An operator sets a tablet press's fill depth by a hand-turned worm, which turns an upright screw and so lifts a plunger with a cam on top. This part holds them all.

Origin: the screw's axis, on the machine body's pad.
- Pad: x -116 to 72, y ±54 mm; M10 threads at x -100 and 56.
- Worm: along y at x -45.8, height 46.6; outside 45 mm. Its two bushes are 22 mm outside, with the backs of their flanges 72 mm apart.
- Worm wheel: 56.6 mm across, hub top at 73.4.
- Screw: 20 mm journal, then a 34 mm collar resting at height 100. Hub and collar should leave 0.2 mm of end play.
- Plunger: 36 mm, lower end at 124 to 138. An 8 mm screw at height 235, from +x, engages its slot.
- A fixed plate lies at height 287.
- Load: 200 N down, up to 91 mm off the axis.
- The plunger needs grease.
- 120 a year, two per machine.

Worm, screw and plunger only work together if their axes keep their places, so one casting holds all three and both axes are bored in one set-up. Loads are small, and GJL-300 is a good bearing surface for a greased plunger.

The gear room, 110 x 72 mm, is open at the foot. Worm and wheel go in from below. The sand mould forms the room without a separate core, 2 mm small on each side at the foot and with 2° of draft; its walls are then milled straight to size, which also gives the bushes' flanges parallel seats.

Its ceiling is at 73.6 and the shoulder for the collar at 100. The screw is trapped between them, with 0.2 mm of play.

The off-centre load tips the plunger by 200 N × 91 mm = 18 N·m. I therefore carry the 36 mm bore up to 275, 12 mm under the fixed plate. At least 137 mm of it guides the plunger, and the side force stays near 130 N. The tower's wall tapers from 13 to 9 mm.

The M8 stop screw has a spot face for its lock nut, and a grease nipple opens into the bore.

CAD program (OpenSCAD, mm):

```openscad
// Dosing housing.

$fn = 96;
eps = 0.01;

CLEAR_10 = 11;  // ISO 273
DRAFT = 1.5;
BODY_TOP = 680;
TABLE_Z = 1165;
PUNCH_L = 133.6;
ROLLER_R = 130;
LOWER_AXLE_Z = TABLE_Z - 14 - PUNCH_L - ROLLER_R;  // axle of the press's lower rollers, over the floor
ROLLER_WORM = [3, 1, 42, 40];  // self-locking
DOSING_WORM = [2.5, 4, 40, 20];

// worm pairs: module, starts, worm diameter, wheel teeth
function lead_angle(pair) = asin(pair[0] * pair[1] / pair[2]);
function wheel_radius(pair) = pair[0] * pair[3] / cos(lead_angle(pair)) / 2;
function centres(pair) = wheel_radius(pair) + pair[2] / 2;

SCREW_GEAR = [3, 23, -30];  // module, teeth, helix
WORM_Z = LOWER_AXLE_Z - centres(ROLLER_WORM);
DOSING_Z = WORM_Z - SCREW_GEAR[0] * SCREW_GEAR[1] / cos(SCREW_GEAR[2]);  // this housing's worm axis, over the floor
WORM_GAP = 36;
DOSING_SCREWS = [[-100, 0], [56, 0]];
DOSING_SHOULDER = 100;
PLUNGER_STOP_Z = 915;
PLUNGER_D = 36;
PLUNGER_STOP_NUT = [26.5, 0, PLUNGER_STOP_Z - BODY_TOP];
DOSING_TOP = 275;
DOSING_ROOM = [[-77, 33], [-WORM_GAP, WORM_GAP], DOSING_Z - BODY_TOP + 27];
BUSH_D = 22;

STOCK = 2.5;
BODY_X = [-87, 43];
BODY_Y = [-52, 52];
BODY_H = 86.5;
FOOT_R = 14;
FOOT_H = 19.5;
FOOT_FILLET = 3;

// The arc between a floor that runs to +x and a wall that leans back from it.
function inner_arc(corner, r, lean, steps = 24) = [
    for (i = [0 : steps])
        let (a = 270 - (90 - lean) * i / steps)
        corner + [r * tan((90 - lean) / 2), r] + r * [cos(a), sin(a)]
];

// A rounded block between two values on each axis, drafted towards its top.
module rounded_block(x, y, radius, height, taper = 0) {
    hull()
        for (u = [x[0] + radius, x[1] - radius], v = [y[0] + radius, y[1] - radius])
            translate([u, v, 0])
                cylinder(r1 = radius, r2 = radius - height * tan(taper), h = height);
}

// A hole down from the origin.
module drill(diameter, depth) {
    translate([0, 0, -depth])
        cylinder(d = diameter, h = depth + eps);
}

// A reamed or bored fit with its lead-in, down from the origin.
module ream(diameter, depth, lead_in = 1) {
    r = diameter / 2;
    rotate_extrude()
        polygon([
            [0, -depth], [r, -depth], [r, -lead_in],
            [r + lead_in, 0], [r + lead_in, eps], [0, eps]
        ]);
}

// The fillet where a foot leaves the body's wall at x = 0, towards +x.
module foot_fillet() {
    slope = tan(DRAFT);
    r = FOOT_FILLET;
    intersection() {
        // over the foot
        rotate([90, 0, 0])
            linear_extrude(height = 60, center = true)
                polygon(concat(
                    [[-5, 0], [4, 0], [4, FOOT_H]],
                    inner_arc([-FOOT_H * slope, FOOT_H], r, DRAFT),
                    [[-30 * slope, 30], [-5, 30]]
                ));
        // along its sides
        for (side = [0, 1])
            mirror([0, side, 0])
                multmatrix([
                    [1, 0, -slope, 0],
                    [0, 1, -slope, 0],
                    [0, 0, 1, 0],
                    [0, 0, 0, 1]
                ])
                    linear_extrude(height = 25)
                        difference() {
                            translate([-4, -5])
                                square([4 + r, 5 + FOOT_R + r]);
                            translate([r, FOOT_R + r])
                                circle(r);
                        }
    }
}

// Parted under its foot, with stock there and on top.
module dosing_housing_casting() {
    translate([0, 0, -STOCK]) {
        rounded_block(BODY_X, BODY_Y, 12, BODY_H, DRAFT);
        hull()
            for (point = DOSING_SCREWS)
                translate(point)
                    cylinder(r1 = FOOT_R, r2 = FOOT_R - FOOT_H * tan(DRAFT), h = FOOT_H);
        translate([BODY_X[1], 0, 0])
            foot_fillet();
        translate([BODY_X[0], 0, 0])
            mirror([1, 0, 0])
                foot_fillet();
    }
    top = DOSING_TOP + STOCK;
    rotate_extrude()
        polygon(concat(
            [[0, 80], [38, 80], [38, 84]],
            inner_arc([31, 84], 6, atan((31 - 27) / (top - 84))),
            [[27, top], [0, top]]
        ));
}

difference() {
    intersection() {
        dosing_housing_casting();
        translate([-150, -60, 0])
            cube([300, 120, DOSING_TOP]);
    }

    translate([0, 0, -eps])
        rounded_block(DOSING_ROOM[0], DOSING_ROOM[1], 6, DOSING_ROOM[2] + eps);

    translate([0, 0, DOSING_TOP])
        ream(PLUNGER_D, DOSING_TOP - DOSING_SHOULDER);
    translate([0, 0, DOSING_SHOULDER])
        ream(20, 30);

    translate([-centres(DOSING_WORM), 0, DOSING_Z - BODY_TOP])
        rotate([90, 0, 0])
            cylinder(d = BUSH_D, h = 120, center = true);

    translate([0, 0, PLUNGER_STOP_Z - BODY_TOP])
        rotate([0, 90, 0])
            cylinder(d = 8, h = 30);  // M8
    translate(PLUNGER_STOP_NUT)
        rotate([0, 90, 0])
            cylinder(d = 16, h = 5);

    for (point = DOSING_SCREWS)
        translate([point[0], point[1], 15]) {
            drill(CLEAR_10, 15 + eps);
            cylinder(d = 18, h = 5);  // spot faces
        }

    // dosing nipple
    rotate([0, 0, 225])
        translate([28, 0, DOSING_SHOULDER + 16])
            rotate([0, 90, 0]) {
                cylinder(d = 16, h = 5);
                drill(6, 15);  // M6
            }
}
```
